The inner half of a toy robot's right shin and foot closes over a loaded outer half. Places are (back, up) in mm from the floor under the knee. The outer half offers 5 mm bosses, for 2.3 × 8 tapping screws with 4.4 mm heads, at (0, 91), (−9.8, 43), (−39, 15.2), (−14, 11) and (29.7, 26.3), ending 4.8, 3.5, 5, 11.8 and 3.2 mm beyond the joint plane. At the first, the thigh's tongue, 17.6 mm wide in all, turns in a 7.4 mm bore under up to 170 N. Also held between the halves are a 4 × 16 pin at (12, 85) in a link's eye 4.4 mm thick, a 2 × 20 pin at (−29, 6) in a 12 × 14 roller, a 15 mm toe dome with a 17 mm flange and a stem, in the foot's top at (−29.3, 32.3), and a gearbox 8.9 mm deep on this side, with 2.95 holes at (−0.5, 19), (7, 66) and (20, 43). Its 22 mm wheels at (22, 11) reach 14.4 mm deep, and the middles of their hubs 15.7. Fasteners may show only on this side. 200,000 a year.

Everything already lies in the other half, so this one must drop on, find its place and take the screws. It is injection-moulded in ABS, 1.6 mm thick.

Five bosses, 7.1 mm at the tip, cross the joint plane to meet those opposite. Each ends in a socket 5.15 mm wide and 1 mm deep, so the screws also align the shells and no dowels are needed. The heads sink into 4.8 mm wells.

The top boss is the knee's journal as well. It stands on the floor of the knee's cover, 16.2 mm from the joint plane, and the boss opposite on its own, 15.1 mm away. Taken as a beam of 31.3 mm span with 170 N spread over the tongue's 17.6 mm, it sees about 600 N·mm on 33 mm³ at the root, or 18 MPa, if the floors hold it stiffly, and 960 N·mm on 29 mm³ in the middle, or 33 MPa, if they give. ABS yields at about 40 MPa, so the boss holds, with little to spare. At a sharp root a crack could start, so a 0.4 mm fillet rounds the corner between boss and floor.

Pegs of 2.8 mm enter the gearbox, and blind seats hold the pins' ends. A 4 mm rib ties the rear boss to the heel wall. Windows in the sole clear wheels and roller; their edges lean 3° for the tool to shut on.

The model, in build123d:

```python
"""Right shin inner."""

import math
from bisect import bisect
from functools import cache
from itertools import accumulate
from build123d import *

OUTER, INNER = 1, -1
WALL = 1.6
ROOT_R = WALL / 4  # root of the knee's boss
FIN = 1
RELIEF = 0.6
SKIN_DRAFT, DRAFT, SHUT_OFF = 1.5, 0.6, 3  # degrees: outer skins; bosses, ribs and bores; edges of windows
PLAY = 0.2
LEAD_IN = 0.3
FAR = 40  # past any skin
PILOT_D, PILOT_L, CLEAR_D = 1.9, 10.5, 2.5  # the pilot hole narrows to 1.7
BOSS_D, SOCKET_D, SOCKET_DEPTH = 5, 5.15, 1
WELL_D, WELL_BOSS_D, WELL_FLOOR = 4.8, 7.1, 1.5
HIP_Z = 143
THIGH_L = 52
GRIP_POST_D = 2.3
LINK_AT = (12, -6)
LINK_D = 4
LINK_PIN_L = 16
LINK_EYE_T = 4.4
KNEE_HALF, KNEE_DISC_R, KNEE_DISC = 8.8, 9, {OUTER: 16.7, INNER: 17.8}
KNEE_Y = HIP_Z - THIGH_L
SHIN_ROWS = ((37.5, -14, 29, 15.5, 19), (41, -15, 30.5, 17, 20.2), (54, -15.5, 30, 17, 19.8), (68, -17, 26.5, 17, 17.4), (79, -19, 22, 17, 16.5), (87.5, -19.7, 20, 16.8, 16.1), (89.5, -18, 18.5, 15.3, 14.6))
SHIN_FULL = 0.82
FOOT_ROWS = ((3, -44.5, 37, 20, 21.5), (7.5, -47, 39, 22.3, 24), (19, -46.5, 38.5, 21.7, 23), (22, -43.5, 36.8, 20.3, 21.3), (35, -38.5, 33, 17, 17))
FOOT_FULL, FOOT_CREST = (0.64, 0.96), 0.3
FOOT_TOP = ((-55, -5, 0), (50, -5, 0), (50, 33.3, 0), (-20, 33.3, 20), (-55, 29.6, 0))
TOE_FACET, TOE_FACET_SWEEP = ((-44, 21.4, 0), (-55, 21.4, 0), (-55, 14.8, 0), (-48.2, 14.8, 0)), 4  # the ledge dips toward the toe's middle
KEEL, KEEL_HALF = ((-42, 2, 0.5), (33.8, 2, 0), (34.2, 0.6, 0.4), (35.8, 0.6, 0.4), (35.8, 4, 0), (-42, 4, 0)), 9.5  # ends in a skid that stops a backward fall
INSTEP_ROWS = ((27, -22.5, 2, 10.5, 10.5), (36, -19.5, 2, 9.5, 9.5), (44, -16.8, 2, 8.2, 8.2), (48, -13.5, 2, 6.5, 6.5))
ANKLE_ROWS = ((26, -9, 30.5, 14, 14), (43, -9, 28, 13.5, 13.5))
ANKLE_AT, ANKLE_R, ANKLE_DISC = (12, 34), 9.5, {OUTER: 24, INNER: 20.8}  # ornaments: shin and foot are one moulding
SCOOPS = (((-11, 63), (6, 69)), ((-10.5, 47.5), (3, 53.5)))
SCOOP_W, COVER_RING_R = 5, 5.5
SHIN_SLOT_Y, SHIN_SLOT_Z = (52, 67), 3.8
DOME_AT = (-29.3, 32.3)
DOME_D = 15
DOME_TILT = 6
DOME_STEM = 4.2
SHIN_SCREWS = ((0, KNEE_Y, 5.8), (-9.8, 43, 4.5), (-39, 15.2, 6), (-14, 11, 12.8), (29.7, 26.3, 4.2))  # the first is the knee's pivot
ROLLER_D, ROLLER_W, ROLLER_X, ROLLER_PIN_L = 12, 14, -29, 20
LEAD_GRIP = ((-6.4, 75.7), (-6.4, 79.7))  # the motor's leads are pressed between two posts


def around(r, degrees, centre=(0, 0)):
    return centre[0] + r * math.cos(math.radians(degrees)), centre[1] + r * math.sin(math.radians(degrees))


PIN_D = 2
WHEEL_D = 22
WHEEL_W = 5
WHEEL_Z = 9.4
AXLE_AT = (22, WHEEL_D / 2)
BOX_WALL = 1.3
BOX_HALF = 7.6
BOX_PEGS = ((-0.5, 19), (7, 66), (20, 43))
BOX_PEG_D = 2.8


def tan(degrees):
    return math.tan(math.radians(degrees))


def oblong(x0, x1, y0, y1, r=0):
    return (x0, y0, r), (x1, y0, r), (x1, y1, r), (x0, y1, r)


def steered(rows, steps=24):
    """Points of the smooth curve that the rows steer: it starts and ends on them, and rounds each corner between."""
    joints = [rows[0], *([(p + q) / 2 for p, q in zip(a, b)] for a, b in zip(rows[1:-2], rows[2:-1])), rows[-1]]
    spans = zip(joints, rows[1:-1], joints[1:])
    return [[(1 - t) ** 2 * p + 2 * t * (1 - t) * q + t * t * r for p, q, r in zip(*span)] for span in spans for t in (k / steps for k in range(steps))] + [rows[-1]]


def between(points, keys, at):
    """The point that belongs to the key at, on the straight line between its neighbours."""
    at = min(max(at, keys[0]), keys[-1])
    k = min(bisect(keys, at), len(keys) - 1)
    return [p + (q - p) * (at - keys[k - 1]) / (keys[k] - keys[k - 1]) for p, q in zip(points[k - 1], points[k])]


def evenly(profile, steps=24):
    """Rows at even steps along the profile: a loft through uneven sections bulges."""
    run = [0, *accumulate(math.dist(a, b) for a, b in zip(profile, profile[1:]))]
    return [between(profile, run, run[-1] * k / steps) for k in range(steps + 1)]


def inset_row(profile, y, inset):
    """The row at height y of the skin that lies by inset inside the profile."""
    heights, touched = [row[0] for row in profile], []
    for across, along in (around(inset, angle) for angle in range(-90, 91, 5)):
        _, x0, *others = between(profile, heights, y + along)
        touched.append([size - across for size in (-x0, *others)])
    x0, *others = ((min if inset >= 0 else max)(sizes) for sizes in zip(*touched))
    return y, -x0, *others


@cache
def skin(rows, side, inset=0, full=0.8, crest=0.5, ruled=False):
    """One half of a link as a solid on the seam, lofted along Y through rows (y, x0, x1, depth to -Z, depth to +Z).
    full: 0.55 gives an elliptic section, 1 a nearly square one; crest: where between x0 and x1 it is deepest; ruled: creased at each row."""
    profile = rows if ruled else steered(rows)
    low, high = rows[0][0], rows[-1][0]
    k0, k1 = full if isinstance(full, tuple) else (full, full)
    knot, lean, sections = k0 * crest / (k0 * crest + k1 * (1 - crest)), tan(SKIN_DRAFT), []
    for station in rows if ruled else evenly(profile):
        way = 1 - 2 * (station[0] - low) / (high - low)  # both ends lean in, for draft
        y, x0, x1, *depths = inset_row(profile, station[0] + way * inset, inset) if inset else station
        top, depth = x0 + crest * (x1 - x0), depths[side > 0]
        poles = ((x0, 0), (x0 + lean * k0 * depth, k0 * depth), (top + k0 * (x0 - top), depth), (top + k1 * (x1 - top), depth), (x1 - lean * k1 * depth, k1 * depth), (x1, 0))
        sections.append(Wire(Edge.make_bspline([(x, y + way * lean * z, side * z) for x, z in poles], [0] * 4 + [knot] * 2 + [1] * 4, 3)))
    sheet = Shell.make_loft(sections, ruled)
    chords = [Edge.make_line(end @ 0, end @ 1) for end in (sections[0], sections[-1])]
    ends = [Face(Wire([*end.edges(), chord])) for end, chord in zip((sections[0], sections[-1]), chords)]
    seam = Face(Wire([*(edge for edge in sheet.edges() if abs((edge @ 0.5).Z) < 1e-4), *chords]))
    return Solid(Shell([*sheet.faces(), *ends, seam]))


def contour(corners, z=0, grow=0, closed=True):
    """A wire at height z through corners (x, y, radius), moved outward by grow."""
    points = [Vector(x, y, z) for x, y, _ in corners]
    hand = math.copysign(1, sum(a.cross(b).Z for a, b in zip(points, points[1:] + points[:1])))
    runs = []
    for before, point, after, (_, _, r) in zip(points[-1:] + points, points, points[1:] + points[:1], corners):
        a, b = (point - before).normalized(), (after - point).normalized()
        point += Vector(a.Y + b.Y, -a.X - b.X) * (hand * grow / (1 + a.dot(b)))
        r = r and max(r + grow * math.copysign(1, hand * a.cross(b).Z), 0.2)
        half = math.radians(a.get_angle(b)) / 2
        runs.append((point - a * r * math.tan(half), point + (b - a).normalized() * r * (1 / math.cos(half) - 1), point + b * r * math.tan(half)) if r else (point,))
    edges = []
    for run, following in zip(runs, runs[1:] + runs[:1]):
        if len(run) > 1:
            edges.append(Edge.make_three_point_arc(*run))
        edges.append(Edge.make_line(run[-1], following[0]))
    return Wire(edges if closed else edges[:-1])


def drafted(corners, z0, z1, grow=0, draft=DRAFT):
    """An outline drawn from z0 to z1; it narrows by the draft on the way, or widens if that is negative."""
    return Solid.make_loft([contour(corners, z0, grow), contour(corners, z1, grow - abs(z1 - z0) * tan(draft))], ruled=True)


def stroke(points, width, r=0):
    """The outline of a line of that width."""
    points = [Vector(*p) for p in points]
    ways = [(b - a).normalized() for a, b in zip(points, points[1:])]
    shifts = [Vector(a.Y + b.Y, -a.X - b.X) * (width / 2 / (1 + a.dot(b))) for a, b in zip(ways[:1] + ways, ways + ways[-1:])]
    return [(p.X, p.Y, r) for p in [*(p + s for p, s in zip(points, shifts)), *[p - s for p, s in zip(points, shifts)][::-1]]]


def post(at, d, z0, z1, draft=DRAFT):
    """A round boss or hole that is d across at z0 and widens by the draft toward z1."""
    plane, length = Plane((*at[:2], z0), x_dir=(0.6, 0.8, 0), z_dir=(0, 0, z1 - z0)), abs(z1 - z0)
    return Solid.make_cone(d / 2, d / 2 + length * tan(draft), length, plane) if draft else Solid.make_cylinder(d / 2, length, plane)


def lead_in(at, d, mouth, inward):
    """The chamfer at the mouth of a hole that is d across and runs from there along Z by the sign of inward."""
    return post(at, d - 0.2, mouth + inward * (LEAD_IN + 0.1), mouth - inward * 0.02, 45)


def turned(profile, axis=Axis.Z, side=0):
    """A profile (radius, place along the axis, corner radius) turned about the axis; with side, only the half on that side of the seam."""
    profile = [(*p, 0)[:3] for p in profile]
    radial = Vector(1, 0, 0) if abs(axis.direction.X) < 1e-6 else Vector(-axis.direction.Y, axis.direction.X, 0)
    plane = Plane(axis.position, x_dir=radial, z_dir=radial.cross(axis.direction))
    start = plane.location * Face(contour(profile))
    return Solid.revolve(start if side in (0, math.copysign(1, axis.direction.cross(radial).Z)) else start.rotate(axis, 180), 180 if side else 360, axis)


def disc(at, r, z0, z1, inset=0, draft=2):
    """A round cover from z0 with a rounded rim at its face z1."""
    way = math.copysign(1, z1 - z0)
    r, z1 = r - inset, z1 - way * inset
    return turned(((0, z0), (r + abs(z1 - z0) * tan(draft), z0), (r, z1, max(1.2 - inset, 0.3)), (0, z1)), Axis((*at, 0), (0, 0, 1)))


def on_skin(form, side, at, over=0):
    """The point of the form's skin above at, raised by over."""
    depth = max(side * point.Z for point, _ in form.find_intersection_points(Axis((at.X, at.Y, 0), (0, 0, 1))))
    return Vector(at.X, at.Y, side * (depth + over))


def ring_line(at, r, top, side):
    """The tool that cuts a round panel line into a cover's face."""
    return turned(((r - 0.5, side * (top - RELIEF)), (r + 0.5, side * (top - RELIEF)), (r + 1.1, side * top), (r - 1.1, side * top)), Axis((*at, 0), (0, 0, 1)))


def recess(form, below, corners, side, bevel=RELIEF):
    """The tool that sinks a panel with bevelled edges from the form's skin to the skin below."""
    draped = lambda grow, skin_, over: Wire([Edge.make_spline([on_skin(skin_, side, edge @ (k / 4), over) for k in range(5)]) for edge in contour(corners, 0, grow).edges()])
    level = lambda grow, z: Wire([Edge.make_spline([edge @ (k / 4) for k in range(5)]) for edge in contour(corners, side * z, grow).edges()])
    return Solid.make_loft([level(-bevel, 1), draped(-bevel, below, -0.25), draped(bevel, form, 0.25), level(bevel, FAR)], ruled=True) - below


def room(form, features, openings=()):
    """The hollow of a half shell: the form inside its wall and the openings in its rim, less the bosses and ribs that stand in it."""
    with BuildPart() as hollow:
        add(form)
        if openings:
            add(openings)
        add(features, mode=Mode.SUBTRACT)
    return hollow.part


def screw_bosses(screws, side, end=FAR):
    return [post(s, BOSS_D, s[2] - SOCKET_DEPTH, end) if side > 0 else post(s, WELL_BOSS_D, s[2], -end) for s in screws]


def past_seam(screws, side):
    """The ends of the bosses that reach into the other half."""
    return screw_bosses([s for s in screws if side * (s[2] - SOCKET_DEPTH * (side > 0)) < 0], side, 0)


def pilot_hole(at, mouth, end):
    return post(at, PILOT_D, mouth, end, -DRAFT)


def tie(at, width, side):
    """A rib from a boss to the wall on its +X side."""
    return drafted(oblong(at[0], at[0] + 8, at[1] - width / 2, at[1] + width / 2), 0, side * FAR, draft=-DRAFT)


def finned(at, d, z0, z1):
    """Six fins round a boss: a journal or thrust face, d across, with no thick wall behind the skin."""
    fin = post((0, 0), d, z0, z1) & drafted(oblong(-d, d, -FIN / 2, FIN / 2), z0, z1, draft=-DRAFT)
    return [Pos(*at[:2]) * Rot(0, 0, angle) * fin for angle in (0, 60, 120)]


def root_fillet(at, floor):
    """Rounds the corner between a boss of the -Z half and the floor at that Z; it dips slightly into both, so that no faces coincide."""
    z = floor - 0.005
    low, high = (WELL_BOSS_D / 2 + (at[2] - level) * tan(DRAFT) - 0.005 for level in (z, z + 1))
    return turned(((0, z - 1), (low + 1, z - 1), (low + 1, z), (low, z, ROOT_R), (high, z + 1), (0, z + 1)), Axis((*at[:2], 0), (0, 0, 1)))


def screw_holes(screws, side):
    holes = []
    for s in screws:
        tip, head = s[2] - SOCKET_DEPTH, s[2] - SOCKET_DEPTH - WELL_FLOOR
        if side > 0:
            holes.append(pilot_hole(s, tip, tip + PILOT_L))
        else:
            holes += [post(s, SOCKET_D, tip, s[2], 0), lead_in(s, SOCKET_D, s[2], -1), post(s, CLEAR_D, head, tip, 0), post(s, WELL_D, head, -FAR)]
    return holes


@cache
def shin_form(side, inset=0):
    with BuildPart() as form:
        add(skin(FOOT_ROWS, side, inset, FOOT_FULL, FOOT_CREST, True))
        add(drafted(FOOT_TOP, -side, side * FAR, -inset, SKIN_DRAFT), mode=Mode.INTERSECT)
        add(drafted(TOE_FACET, -side, side * FAR, inset * 0.8, -TOE_FACET_SWEEP), mode=Mode.SUBTRACT)
        add(skin(ANKLE_ROWS, side, inset, 0.97, ruled=True))
        add(skin(SHIN_ROWS, side, inset, SHIN_FULL))
        add(skin(INSTEP_ROWS, side, inset, 0.88))
        add(disc(ANKLE_AT, ANKLE_R - 0.5, 0, side * ANKLE_DISC[side], inset, 6))
        add(disc((0, KNEE_Y), KNEE_DISC_R, 0, side * KNEE_DISC[side], inset, 0.8))
    return form.part


def shin_openings(side):
    """The slot for knee tongue and link, the dome's hole, and the windows in the sole."""
    dome = turned(((0, -2.5), (DOME_D / 2 + 0.1, -2.5), (DOME_D / 2 + 0.1, 0.5), (0, 2)), Axis((*DOME_AT, 0), (*around(1, 90 + DOME_TILT), 0)), side)
    knee = drafted(oblong(-15.3, 16.7, KNEE_Y - 4.5, KNEE_Y + KNEE_DISC_R + 1.3), 0, side * (KNEE_HALF + 0.3), draft=SHUT_OFF)
    roller = drafted(oblong(ROLLER_X - ROLLER_D / 2 - 0.9, ROLLER_X + ROLLER_D / 2 + 0.9, 0.5, 6.3), 0, side * (ROLLER_W / 2 + 0.7), draft=SHUT_OFF)
    wheels = drafted(oblong(AXLE_AT[0] - 10.8, AXLE_AT[0] + 10.6, 0.5, 6.5), 0, side * (WHEEL_Z + WHEEL_W + 0.5), draft=SHUT_OFF)
    return [knee, roller, wheels, dome]


@cache
def shin_half(side):
    link, roller, box = (LINK_AT[0], KNEE_Y + LINK_AT[1]), (ROLLER_X, ROLLER_D / 2), side * (BOX_HALF + BOX_WALL + 0.05)
    inside = [*screw_bosses(SHIN_SCREWS, side), post(link, LINK_D + 2.8, side * (LINK_EYE_T / 2 + PLAY), side * FAR), post(roller, PIN_D + 2.2, side * (ROLLER_W / 2 + PLAY), side * FAR)]
    inside += [*(post(at, BOX_PEG_D + 1.4, box, side * FAR) for at in BOX_PEGS), *(post(at, BOX_PEG_D, side * (BOX_HALF + 0.1), box, 0) for at in BOX_PEGS)]  # hold the gearbox
    inside.append(post(around(DOME_STEM + 1.5, DOME_TILT - 90, DOME_AT), 3, 0, side * FAR))  # under the dome's stem
    if side == OUTER:
        inside += finned(SHIN_SCREWS[0], WELL_BOSS_D, SHIN_SCREWS[0][2] + PLAY, FAR)  # the knee's journal
        inside += [post(at, GRIP_POST_D, 0, FAR) for at in LEAD_GRIP]
    else:
        inside += [tie(SHIN_SCREWS[-1], 4, side), root_fillet(SHIN_SCREWS[0], WALL - KNEE_DISC[side])]  # at a sharp root the knee's boss could crack
    y0, y1 = SHIN_SLOT_Y
    front = lambda y: between(steered(SHIN_ROWS), [row[0] for row in steered(SHIN_ROWS)], y)[1]
    slot = ((-25, y0, 0), (front(y0) + 0.8, y0, 0), (front(y1) + 0.8, y1, 0), (-25, y1, 0))
    with BuildPart() as shin:
        add(shin_form(side))
        add(drafted(KEEL, 0, side * KEEL_HALF, draft=1))
        add(room(shin_form(side, WALL), inside, shin_openings(side)), mode=Mode.SUBTRACT)
        add(Solid.make_loft([contour(slot, side * z, grow) for z, grow in ((SHIN_SLOT_Z - 1, -0.9), (SHIN_SLOT_Z, 0), (12, 0.1))], ruled=True), mode=Mode.SUBTRACT)  # the slot runs out sideways
        add([ring_line(ANKLE_AT, COVER_RING_R, ANKLE_DISC[side], side), ring_line((0, KNEE_Y), COVER_RING_R, KNEE_DISC[side], side)], mode=Mode.SUBTRACT)
        if side == OUTER:
            add([recess(*(skin(SHIN_ROWS, side, inset, SHIN_FULL) for inset in (0, RELIEF)), stroke(ends, SCOOP_W, SCOOP_W / 2 - 0.3), side, 0.45) for ends in SCOOPS], mode=Mode.SUBTRACT)
        else:
            add(past_seam(SHIN_SCREWS, side))
        add([post(link, LINK_D + 0.05, side * (LINK_PIN_L / 2 + PLAY), 0), post(roller, PIN_D + 0.05, side * (ROLLER_PIN_L / 2 + PLAY), 0)], mode=Mode.SUBTRACT)
        add([lead_in(link, LINK_D + 0.15, side * (LINK_EYE_T / 2 + PLAY), side), lead_in(roller, PIN_D + 0.1, side * (ROLLER_W / 2 + PLAY), side)], mode=Mode.SUBTRACT)
        add([pilot_hole(link, 0, side * 13), *screw_holes(SHIN_SCREWS, side)], mode=Mode.SUBTRACT)
    return shin.part


result = mirror(shin_half(INNER), Plane.XY)
```
